At the end of each slide in a 3D printer, something has to stop the carriage before it runs off its rail. The rail is 8 mm high and has 6 mm screw pockets in its top, 3.5 mm deep, with room for an M3 screw through the bottom. The carriage's end face spans the rail from just above its top to 12.5 mm above its foot. The fastest arrives at 120 mm/s; the slowest but strongest can push with about 380 N. No grease is allowed. Seven go into each printer, which makes 280 a year.

The rail already offers a pocket and a screw, so the stop can be a plain sleeve standing in one of them. Acetal softens the blow, doesn't mark the aluminium carriage and turns cleanly from rod.

The outside is 5.9 mm, an easy fit in the 6 mm pocket, and the 3.1 mm bore clears the M3 screw that holds it down. At 8 mm long it stands 4.5 mm above the rail, level with the top of the carriage's end face, so it meets the face over its full height.

The push acts about 2.25 mm above the rail: 380 × 2.25 = 855 N mm. On the sleeve's section modulus of 18.6 mm³ that is 46 MPa even without the screw's help, which acetal stands for an occasional hit. Edges are broken by 0.2 mm, and both ends are alike, so it can't go in wrongly.

The part in build123d (millimetres):

```python
"""Rail buffer. Stands in a rail's screw pocket and ends the travel"""

import math
from build123d import *

LEAD_IN = 0.3
BUFFER_D = 5.9
BUFFER_H = 8
SLEEVE_BORE = 3.1
SLEEVE_EDGE = 0.2


def outline(corners, plane=Plane.XY):
    """A sketch through corners (x, y) or (x, y, radius)."""
    with BuildSketch(plane, mode=Mode.PRIVATE) as sketch:
        Polygon(*[p[:2] for p in corners], align=None)
        for radius in sorted({p[2] for p in corners if len(p) > 2}):
            spots = [p[:2] for p in corners if p[2:] == (radius,)]
            fillet([v for v in sketch.vertices() if any(math.dist((v.X, v.Y), p) < 1e-4 for p in spots)], radius)
    return sketch.sketch


def ring(bore, d, length, edge=LEAD_IN):
    """The half section of a sleeve with broken edges."""
    a, b = bore / 2, d / 2
    return outline([(a, edge), (a + edge, 0), (b - edge, 0), (b, edge), (b, length - edge), (b - edge, length), (a + edge, length), (a, length - edge)], Plane.XZ)


with BuildPart() as buffer:
    revolve(ring(SLEEVE_BORE, BUFFER_D, BUFFER_H, SLEEVE_EDGE))

result = buffer.part
```
